In a rehabilitation exoskeleton, a 24 by 32 mm bar slides out of a crossbeam to set the hip width and carries one leg; we need the loose piece that takes up the play behind it. It lies in a slideway 33.3 mm high, in a 5.0 mm space between the beam's wall and two PTFE pads. The pads are 24 mm square and centred 70 and 112 mm from the beam's middle, and M5 set screws press through the wall at the same two stations, 10 mm above and below the bar's centre line, while an M8 locking screw passes on that line at 95 mm. The hip's 91 N m twists the bar and can put 4.6 kN on one row of two screws; 200 pieces are needed a year.

The piece must spread four screw points over two pads and stay put while the bar slides. A flat plate does this, laser cut from 4 mm sheet, which leaves 1 mm of the space for adjustment.

Its length of 66 mm is the span of the two pads, 42 mm between centres plus 24. Its 32 mm height leaves 1.3 mm in the slideway. A 9 mm hole, 4 mm off centre, lets the locking screw through in the gap between the pads.

Each set screw enters a flat dimple 5.2 mm wide and 1 mm deep, so the bar cannot drag the plate along. One screw may press with 2.3 kN on an end about 3.5 mm across, or some 240 MPa. That is close to the yield of 6061, so the plate is 7075.

The part in FreeCAD (millimetres):

```python
"""Gib. Its origin is the middle of the face that bears on the pads, 91 mm from the beam's middle and level with the bar's centre line.
X runs outward along the beam, Y along the plate's height, Z towards the set screws."""

import FreeCAD as App
import Part
from FreeCAD import Vector

GLIDE_Y = (70, 112)
GIB = (66, 32, 4)
GIB_DIMPLE = 1
GIB_SCREW_Z = 10
LOCK_Y = 95
CLEARANCE = {2.5: 2.9, 3: 3.4, 4: 4.5, 5: 5.5, 6: 6.6, 8: 9}  # ISO 273, medium

GIB_Y = sum(GLIDE_Y) / 2
gib_screws = [(y - GIB_Y, sz * GIB_SCREW_Z) for y in GLIDE_Y for sz in (1, -1)]
size = GIB
r = 2

plate = Part.makeBox(*size, Vector(-size[0] / 2, -size[1] / 2, 0))
corners = [e for e in plate.Edges if e.BoundBox.ZLength > size[2] / 2]
plate = plate.makeFillet(r, corners)

holes = [Part.makeCylinder(CLEARANCE[8] / 2, size[2], Vector(LOCK_Y - GIB_Y, 0, 0))]
holes += [Part.makeCylinder(5.2 / 2, GIB_DIMPLE, Vector(x, y, size[2] - GIB_DIMPLE)) for x, y in gib_screws]

result = plate.cut(holes)
Part.show(result)
```
